A steel cross at the waist of a show robot swings in two forks, and this piece is the pivot on each of its four faces. From the cross's face, a 12 mm bore runs 7 mm in and goes on as an M5 thread; outward, a flanged ball bearing, 12 × 24 × 6, must sit with its inner ring starting 4.5 mm from the face, and nothing may touch its outer ring, which begins beyond 15.8 mm diameter. The fork is closed and leaves only 1 mm beside the cross, so the pivot can enter only through the fork's 24 mm bearing bore. It carries up to 800 N across its axis, swings 15° at most, and 240 are needed a year.

The cross has to be in its fork before the pivots go in, so they can't be part of it. Each is a loose turned piece that slides in through the fork's 24 mm bore, before the bearing.

A 15.5 mm collar, 4.5 mm thick, sets the distance. It rests on the cross on one side and on the inner ring alone on the other. Journal and spigot are each 5.8 mm long. The journal is thus shorter than the 6 mm ring, so an M5 screw with a washer, through the 5.5 mm bore, clamps ring, collar and cross into one stack.

The load acts 7.5 mm from the cross's face: 800 × 7.5 / 161 mm³ = 37 MPa in the hollow spigot, which C45 carries easily. Both ends are ground, the journal to 12.01 for a tight ring and the spigot to 11.98 so that it slides in by hand. Small chamfers lead them in.

The part in OpenSCAD (millimetres):

```openscad
// Trunnion. A screw through it clamps the bearing's inner ring on its collar, and the collar on the cross.

$fn = 96;

LEAD_IN = 0.4;  // chamfer on bores and spigots
JOURNAL_FIT = 0.01;
CLEAR_5 = 5.5;
F6901 = [12, 24, 6];  // bore, outside, width
RIM_T = 1.5;
JOURNAL = F6901[0] + JOURNAL_FIT;
CROSS = 40;
FORK_OUT = 29;
TRUNNION_D = 12;
TRUNNION_END = 5.8;
TRUNNION_COLLAR = 15.5;
SUNK = F6901[2] - RIM_T;  // how deep a flanged bearing lies in its seat
TRUNNION_GAP = FORK_OUT - SUNK - CROSS / 2;  // from the cross to an inner ring

module trunnion() {
    journal_r = JOURNAL / 2;
    journal_tip = TRUNNION_GAP + TRUNNION_END;
    spigot_r = TRUNNION_D / 2 - 0.01;

    rotate_extrude()
        polygon([
            // the bearing's journal, from its tip to the collar
            [CLEAR_5 / 2, journal_tip],
            [journal_r - LEAD_IN, journal_tip],
            [journal_r, journal_tip - LEAD_IN],
            [journal_r, TRUNNION_GAP],
            [TRUNNION_COLLAR / 2, TRUNNION_GAP],
            // the spigot that slides into the cross, from the collar to its tip
            [TRUNNION_COLLAR / 2, 0],
            [spigot_r, 0],
            [spigot_r, LEAD_IN - TRUNNION_END],
            [spigot_r - LEAD_IN, -TRUNNION_END],
            [CLEAR_5 / 2, -TRUNNION_END]
        ]);
}

trunnion();
```
